A toy servo needs an inner deck to carry its motor, gear pins, lower bush and circuit board. Take the output axis as datum, z upward.

The case leaves x -25.6 to 12.7 and y ±12.7, with the corners at x=12.7 cut off by 2 mm. Beside the motor a pocket runs on to x=-28.6, within y ±7.4 and z ±8.3. The case's upper half, the cap, presses on the deck at z=1.6, its lower half, the cover, at z=0, each with a post round every screw. At z=0 the cover's posts at x=9.8 leave y ±7.9 between them, and those at x=-22.6 reach forward to x=-20.4. Four 2.2 mm screws pass at (9.8, ±10.1) and (-22.6, ±10.1).

The motor, a 12 mm can with flats 10 apart in x, stands below z=0 at (-20.0, 0) with its shaft upward; its 4 mm nose enters the deck. Two steel pins, 1.5 mm across, stand at (-11.9, -3.9) and (-11.4, 5.1), lower ends at z=-1.1; the cap holds their upper ends. A 4 x 7 x 2.5 bush sits on the axis, its top at z=1.6. The board is 1 mm thick; its upper face is at z=-10.4, with 2 mm holes at (3, ±9.5).

Side loads reach 30 N on a pin and 40 N on the bush. Greased, indoors. We need 350,000 a year.

Gears run well only if their centres are true, so one moulding carries the motor, both pins and the bush. It is injection moulded in ABS.

The deck is 1.6 mm thick where the case clamps it and 1.0 over its middle, with bosses hanging below. Each pin stands in a blind seat of 1.52 mm, 2.7 deep with a lead-in. At 30 N the seat sees 30 / (1.5 x 2.4) = 8 MPa, which ABS carries. The bush is pressed in with 0.04 mm of interference against a 1 mm shoulder; 40 N puts under 3 MPa on its seat.

A collar 4 mm deep follows the motor's flats and stops the can from turning. It has 0.04 mm of play a side at the deck and a flared mouth. Two posts reach down to the board and end in 1.8 mm pegs, 0.9 long, so that they stay within its thickness.

CAD program (CadQuery, mm):

```python
"""Servo frame. The deck between cap and cover: it holds the motor, the gear pins, the lower bush and the board."""

from math import asin, cos, radians, sin, sqrt, tan
import cadquery as cq

PITCH = 8
HALF = PITCH / 2
SHY = 0.1  # the case's outer faces stand this far inside their nominal planes
DRAFT = 0.6
LEAD_IN = 0.3
SLOPE = tan(radians(DRAFT))
SERVO_SIDE = 14
SERVO_WALL = 1.2
ROOM_TAIL = 25.6
ROOM_SIDE = SERVO_SIDE - SHY - SERVO_WALL
CASE_SCREWS = [(x, y) for x in (9.8, -22.6) for y in (10.1, -10.1)]
SCREW_CLEAR = 2.4
DECK = 1.6  # the frame's plate
STAGES = [(0.3, 12, 0.3), (0.3, 12, 0.3), (0.4, 9, 0.5), (0.5, 10, 0.4)]  # from the motor on: module, and the pinion's teeth and shift
STAGE = 4
FINE_CENTRES, COARSE_CENTRES = (module * count * (1 + STAGE) / 2 for module, count, _ in (STAGES[0], STAGES[-1]))
PIN_TURN = radians(198)  # the gear pins stand to one side, so that the motor's pinion lies clear of the second wheel
PIN_A, PIN_B = ((COARSE_CENTRES * cos(a), COARSE_CENTRES * sin(a)) for a in (PIN_TURN, PIN_TURN - 2 * asin(FINE_CENTRES / COARSE_CENTRES / 2)))
MOTOR_AT = (PIN_A[0] - sqrt(FINE_CENTRES**2 - PIN_A[1] ** 2), 0)
MOTOR_D = 12
MOTOR_FLATS = 10
MOTOR_SEAT = 4
GEAR_PIN_D = 1.5
GEAR_PIN_Z = -1.1
PIN_BOSS = 3.8
PIN_SEAT = GEAR_PIN_D + 0.02
LOW_BUSH = (4, 7)
BUSH_L = 2.5
SERVO_BOARD_Z = -10.4
SERVO_BOARD_T = 1.0
BOARD_POSTS = [(3, 9.5), (3, -9.5)]
BOARD_PEG = 1.8


def turned(profile):
    """A body of revolution about z, from (radius, z) corners."""
    return cq.Workplane("XZ").polyline(profile).close().revolve(360, (0, 0, 0), (0, 1, 0))


def seat(d, depth, lead=LEAD_IN):
    """A plain hole that goes down from z = 0, with a lead-in."""
    return turned([(0, 0), (d / 2 + lead, 0), (d / 2, -lead), (d / 2, -depth), (0, -depth)])


def motor_section(z, play=0):
    r, flat = MOTOR_D / 2 + play, MOTOR_FLATS / 2 + play
    h = sqrt(r**2 - flat**2)
    return (
        cq.Workplane("XY", origin=(*MOTOR_AT, z))
        .moveTo(flat, h)
        .threePointArc((0, r), (-flat, h))
        .lineTo(-flat, -h)
        .threePointArc((0, -r), (flat, -h))
        .close()
    )


side = ROOM_SIDE - 0.07
skin = cq.Workplane("XY", origin=(0, 0, DECK - 1))

frame = (
    cq.Workplane("XY")
    .polyline([(0.07 - ROOM_TAIL, -side), (side - 2, -side), (side, 2 - side), (side, side - 2), (side - 2, side), (0.07 - ROOM_TAIL, side)])
    .close()
    .extrude(DECK)
)
recess = [(x, s * y) for s in (1, -1) for x, y in [(-19, side - 1.2), (6.8, side - 1.2), (6.8, 7.2), (side - 1.2, 7.2)][::s]]
frame = frame.cut(cq.Workplane("XY").polyline(recess).close().extrude(DECK - 1))

# three lips pilot it between the cover's posts
frame = frame.union(cq.Workplane("XY").center(side - 0.55, 0).rect(1.1, 15.6).extrude(-1.2))
frame = frame.union(cq.Workplane("XY").pushPoints([(-19.75, 11), (-19.75, -11)]).rect(1.1, 2.8).extrude(-1.2))

frame = frame.union(motor_section(0, 1.2).extrude(DECK))
frame = frame.union(motor_section(0, 1.2).extrude(-MOTOR_SEAT, taper=DRAFT))
frame = frame.union(skin.pushPoints([PIN_A, PIN_B]).circle(PIN_BOSS / 2).extrude(-(DECK - GEAR_PIN_Z), taper=DRAFT))
frame = frame.union(skin.circle(LOW_BUSH[1] / 2 + 1.3).extrude(-BUSH_L))
frame = frame.union(skin.pushPoints(BOARD_POSTS).circle(1.6).extrude(-(DECK - 1 - SERVO_BOARD_Z), taper=DRAFT))

r, long = BOARD_PEG / 2, SERVO_BOARD_T - 0.1
peg = turned([(0, 0), (r, 0), (r, LEAD_IN - long), (r - LEAD_IN, -long), (0, -long)])
for x, y in BOARD_POSTS:
    frame = frame.union(peg.translate((x, y, SERVO_BOARD_Z)))

frame = frame.cut(motor_section(-MOTOR_SEAT, 0.04 + SLOPE * MOTOR_SEAT).extrude(MOTOR_SEAT, taper=DRAFT))
frame = frame.cut(motor_section(-MOTOR_SEAT, 0.45).extrude(0.8, taper=30))
frame = frame.cut(cq.Workplane("XY").pushPoints([MOTOR_AT]).circle(2.4).extrude(DECK))
for x, y in (PIN_A, PIN_B):
    frame = frame.cut(seat(PIN_SEAT, DECK - GEAR_PIN_Z).translate((x, y, DECK)))
frame = frame.cut(seat(LOW_BUSH[1] - 0.04, BUSH_L).translate((0, 0, DECK)))
frame = frame.cut(cq.Workplane("XY").circle((LOW_BUSH[0] + 1) / 2).extrude(-HALF))
frame = frame.cut(cq.Workplane("XY").pushPoints(CASE_SCREWS).circle(SCREW_CLEAR / 2).extrude(DECK))

result = frame
```
